- Closes the top of a fireplace casing in a stud wall. 1,200 a year.
- Datum: centre line (x), casing front (y = 0), the part's upper face. Millimetres.
- Casing walls: outer faces at x = ±520 and y = 648, with 45° rear corners starting at y = 455. Their edges end 2 below the datum face. Screw pilots 13 below it: y = 60, 231 and 402 on each side, mid-corner, and x = 0 and ±250 at the back.
- Header: sheet with its back at y = 1, ends folded back to y = 27.
- Flue collar: 207 outside, centred at y = 361, up to 500 K hotter. It must not touch, and carries the chimney itself.
- Some houses add 203 ducts at x = ±318, y = 272, with three bracket screws on a 108.5 radius. Otherwise these places stay closed.
- No. 8 screws hold spacers and a deflector at (±238, 61), (±320, 61), (±124, 14.5) and (±124, 173).

The top carries only light sheet parts, so 1 mm galvanised steel will do, laser-cut and folded. Its five rear edges turn down 26 mm and lap outside the walls, with eleven 4.5 mm holes over the wall pilots. The side flanges start at y = 28, just behind the header's folded ends. A 20 mm front flange stands against the header's back and stiffens the long front edge.

The flue hole is 224 mm, which leaves 8.5 mm round the collar. At 500 K the collar's diameter grows only 207 × 12e-6 × 500 = 1.2 mm, so the gap is there mainly to keep heat out of the sheet.

The duct places are knock-outs: a 2 mm slit round a 203 mm disc, held by three 4 mm tabs. The installer breaks out only those he needs, and no cover plates are stocked. Parts screwed on from above get 3.2 mm pilots.

The part in FreeCAD (millimetres):

```python
"""Top. z = 0 is the casing's underside, 1042 below the part's upper face."""

import math
import FreeCAD as App
import Part
from FreeCAD import Vector

SKIN = 1
PILOT = 3.2
CLEAR = 4.5
WIDTH, DEPTH, TOP, CORNER = 1042, 649, 1042, 194
HALF = WIDTH / 2
RIM, RIM_SCREW, MITRE = 28, 15, 18  # flange depth, screw line and end cut; the top takes 2 off the first two
TOP_SCREWS_Y = (60, 231, 402)
BACK_SCREWS_X = (-250, 0, 250)
HEADER_D = 27
FLUE_Y = 361
FLUE_HOLE = 224
DUCT_X, DUCT_Y, DUCT_D, SLIT, TAB = 318, 272, 203, 2, 4  # knock-outs for 8 in ducts
SPACER_X = 279
SPACER_Y = 61
SPACER_BASE = 27
SPACER_FOOT = 24
DEFLECTOR_RISE = 21.5
DEFLECTOR_SCREW_X = 124
PROP_AT = 113
BRACKET_HOLES_R = 108.5


def plan(inset):
    """Right half of the casing's outline, moved inward: front, side and back corner."""
    cut = inset * (math.sqrt(2) - 1)
    return [(HALF - inset, inset), (HALF - inset, DEPTH - CORNER - cut), (HALF - CORNER - cut, DEPTH - inset)]


def mirrored(points):
    return list(points) + [(-x, y) for x, y in reversed(points)]


def facing(x, y, z, angle):
    """A point and a level direction, at this angle from +x."""
    turn = math.radians(angle)
    return Vector(x, y, z), Vector(math.cos(turn), math.sin(turn), 0)


def pair(x, y, z, angle=0):
    return [facing(x, y, z, angle), facing(-x, y, z, 180 - angle)]


def diagonal(inset, along, z):
    """Places on the two cut corners, measured from the back."""
    x, y = plan(inset)[2]
    return pair(x + along / math.sqrt(2), y - along / math.sqrt(2), z, 45)


def rim_screws(inset, z, ys):
    sides = [p for y in ys for p in pair(HALF - inset, y, z)]
    return sides + diagonal(inset, CORNER / math.sqrt(2), z) + [facing(x, DEPTH - inset, z, 90) for x in BACK_SCREWS_X]


PROP_Y = HEADER_D + 2 + (PROP_AT + 14) * math.cos(math.radians(DEFLECTOR_RISE)) + 12
TOP_SCREWS = rim_screws(0, TOP - RIM_SCREW + 2, TOP_SCREWS_Y)
SPACER_HOLES = [s * (SPACER_BASE + SPACER_FOOT / 2 + 2) for s in (1, -1)]
SPACER_SCREWS = [(s * SPACER_X + x, SPACER_Y) for s in (1, -1) for x in SPACER_HOLES]
FOOT_SCREWS = [(s * DEFLECTOR_SCREW_X, HEADER_D / 2 + 1) for s in (1, -1)]
PROP_FOOT_SCREWS = [(s * DEFLECTOR_SCREW_X, PROP_Y + 14) for s in (1, -1)]
DUCTS = [(s * DUCT_X, DUCT_Y) for s in (1, -1)]


def flange(a, b, leg, t, mitres=(0, 0)):
    """A square flange on the outer corner line from a to b. Seen from its tip, the sheet lies to the left."""
    run, h = b - a, leg.Length
    across = leg.cross(run).normalize()
    down = Vector(leg).normalize()
    along = Vector(run).normalize()

    def at(x, y):
        return a + across * x + down * y

    outer = 2 * t - 2 * t * math.sqrt(0.5)
    inner = 2 * t - t * math.sqrt(0.5)
    edges = Part.makePolygon([at(2 * t, 0), at(3 * t, 0), at(3 * t, t), at(2 * t, t)]).Edges
    edges.append(Part.Arc(at(2 * t, t), at(inner, inner), at(t, 2 * t)).toShape())
    edges += Part.makePolygon([at(t, 2 * t), at(t, h), at(0, h), at(0, 2 * t)]).Edges
    edges.append(Part.Arc(at(0, 2 * t), at(outer, outer), at(2 * t, 0)).toShape())
    part = Part.Face(Part.Wire(edges)).extrude(run)

    for end, inward, size in ((a, along, mitres[0]), (b, along * -1, mitres[1])):
        if size:
            tip = end + leg
            corner = Part.makePolygon([tip, tip + inward * size, tip - down * size, tip])
            part = part.cut(Part.Face(corner).extrude(across * t))
    return part


def hole(x, y, d):
    """Cutter for a round hole through the sheet."""
    return Part.makeCylinder(d / 2, SKIN, Vector(x, y, TOP - SKIN))


def knockout(x, y, d, tabs):
    """The slit round a disc that stays on its tabs."""
    centre = Vector(x, y, TOP)
    bridge = Part.makeBox(10, TAB, SKIN, Vector(x + d / 2 - 5, y - TAB / 2, TOP - SKIN))
    bridges = [bridge.rotated(centre, Vector(0, 0, 1), 90 + i * 360 / tabs) for i in range(tabs)]
    return hole(x, y, d + 2 * SLIT).cut([hole(x, y, d)] + bridges)


def drills(places, d, depth=12):
    """Cutters for a hole at each place."""
    return [Part.makeCylinder(d / 2, depth, p - axis * (depth / 2), axis) for p, axis in places]


# sheet of the casing's outline, flanged on its five rear edges and at the front
outline = [Vector(x, max(y, 3 * SKIN), TOP) for x, y in mirrored(plan(2 * SKIN))]
sheet = Part.Face(Part.makePolygon(outline + outline[:1])).extrude(Vector(0, 0, -SKIN))

corners = [Vector(x, max(y, HEADER_D - 2), TOP) for x, y in mirrored(plan(0))]
flanges = [flange(Vector(HALF - 6, SKIN, TOP), Vector(6 - HALF, SKIN, TOP), Vector(0, 0, -20), SKIN)]
for i, (a, b) in enumerate(zip(corners, corners[1:])):
    gap = (b - a).normalize() * (3 * SKIN)
    ends = (MITRE * (i < 4), MITRE * (i > 0))
    flanges.append(flange(b - gap, a + gap, Vector(0, 0, 2 - RIM), SKIN, ends))

top = sheet.fuse(flanges)

# stands clear of the collar
cutters = [hole(0, FLUE_Y, FLUE_HOLE)]

for x, y in DUCTS:
    cutters.append(knockout(x, y, DUCT_D, 3))
    # for the duct's brackets
    for angle in (30, 150, 270):
        turn = math.radians(angle)
        cutters.append(hole(x + BRACKET_HOLES_R * math.cos(turn), y + BRACKET_HOLES_R * math.sin(turn), PILOT))

cutters += drills(TOP_SCREWS, CLEAR)
cutters += [hole(x, y, PILOT) for x, y in SPACER_SCREWS + FOOT_SCREWS + PROP_FOOT_SCREWS]

result = top.cut(cutters).removeSplitter()
Part.show(result)
```
